An antenna plate swings about a servo's tilt axis on two arms, and one design has to serve both sides, 1,000 a year. Measure from the tilt axis. On the driven side the arm lies on a 20 mm disc horn with four M3 threads on a 14 mm circle (15 on some makes) and a hub 8.9 mm across. The other arm holds a flanged ball bearing, 9 mm outside and 3 wide. The antenna plate's front face is 33.3 mm from the axis; each end of it is 21.5 mm high and has two M3 threads 7.3 mm above and below the middle, 3.1 mm behind that face, for screws with low heads, 5.5 mm across and 2 high. The antenna's weight puts 0.17 N m on the driven arm. A push of 100 N along the tilt axis at the plate loads the driven arm alone, as the bearing slides on its pin. Used outdoors.

The hub and the bearing are almost the same size, and that makes a common arm possible. A single 9.03 mm hole clears the one and seats the other with room for retaining compound.

Round the hole are eight short radial slots, which take horns on either circle. Eight, not four, also let the arm be turned by 45° on its horn. With a 25-tooth servo spline that allows steps of 1.8° when setting the zero.

It is milled from 6061-T6, 4 mm thick, all from the outer face. Two pockets, 16 x 5 mm and 2 deep, lighten it. At their inner end the whole push, 100 N at 23 mm, gives about 66 MPa.

The heads of the plate's screws sit in notches 2 mm deep and end flush. The front edge is bevelled, and there is a countersunk 3 mm hole on the centre line.

The model, in CadQuery:

```python
"""Arm. The tilt axis is z, the outer face is up, and the antenna's end points to -x."""

import cadquery as cq

CLEAR = {1.6: 1.8, 2: 2.2, 2.5: 2.7, 3: 3.2}
IDLER_SEAT_D = 9.03
BRACKET_H = 21.5
REACH = 33.3
ARM_T, ARM_BEVEL = 4, 2
ARM_SLOT_W, ARM_SLOT_L, ARM_SLOT_R = 3.1, 3.7, 7.2
ARM_POCKET, ARM_POCKET_AT, ARM_POCKET_R, ARM_POCKET_DEPTH, ARM_POCKET_CHAMFER = (16, 5), (-17.9, 6.8), 2.2, 2, 0.5
ARM_HOLE_X, ARM_HOLE_D, ARM_CSK_D = -23.7, 3, 6
ARM_SCREW_Y, ARM_NOTCH_W = 7.3, 6
POCKET_FLOOR_R = 1
PLATE_T = 6.2
ARM_SCREWS = [(PLATE_T / 2 - REACH, side * ARM_SCREW_Y) for side in (1, -1)]

arm = (
    cq.Workplane("XY")
    .moveTo(0, -BRACKET_H / 2)
    .threePointArc((BRACKET_H / 2, 0), (0, BRACKET_H / 2))
    .lineTo(-REACH, BRACKET_H / 2)
    .lineTo(-REACH, -BRACKET_H / 2)
    .close()
    .extrude(ARM_T)
    .faces("<X")
    .edges(">Z")
    .chamfer(ARM_BEVEL)
)

pocket = (
    cq.Workplane("XY", origin=(*ARM_POCKET_AT, ARM_T - ARM_POCKET_DEPTH))
    .box(*ARM_POCKET, ARM_POCKET_DEPTH, centered=(True, True, False))
    .edges("|Z")
    .fillet(ARM_POCKET_R)
    .faces("<Z")
    .edges()
    .fillet(POCKET_FLOOR_R)
)
arm = arm.cut(pocket).cut(pocket.mirror("XZ"))
rims = [e for w in arm.faces(">Z").val().innerWires() for e in w.Edges()]
arm = arm.newObject(rims).chamfer(ARM_POCKET_CHAMFER)

arm = (
    arm.faces(">Z")
    .workplane(origin=(0, 0, ARM_T))  # seats of the screw heads, open to the front
    .pushPoints([(x - PLATE_T, y) for x, y in ARM_SCREWS])
    .slot2D(2 * PLATE_T + ARM_NOTCH_W, ARM_NOTCH_W)
    .cutBlind(-ARM_BEVEL)
)

arm = (
    arm.faces(">Z")
    .workplane(origin=(0, 0, ARM_T))
    .circle(IDLER_SEAT_D / 2)  # goes over the horn's hub, or seats the idler bearing
    .polarArray(ARM_SLOT_R, 0, 360, 8)  # for disc horns with holes on 14 or 15 mm
    .slot2D(ARM_SLOT_L, ARM_SLOT_W)
    .pushPoints(ARM_SCREWS)
    .circle(CLEAR[3] / 2)
    .cutThruAll()
)

arm = (
    arm.faces(">Z")
    .workplane(origin=(0, 0, ARM_T))
    .pushPoints([(ARM_HOLE_X, 0)])
    .cskHole(ARM_HOLE_D, ARM_CSK_D, 90)
)

result = arm
```
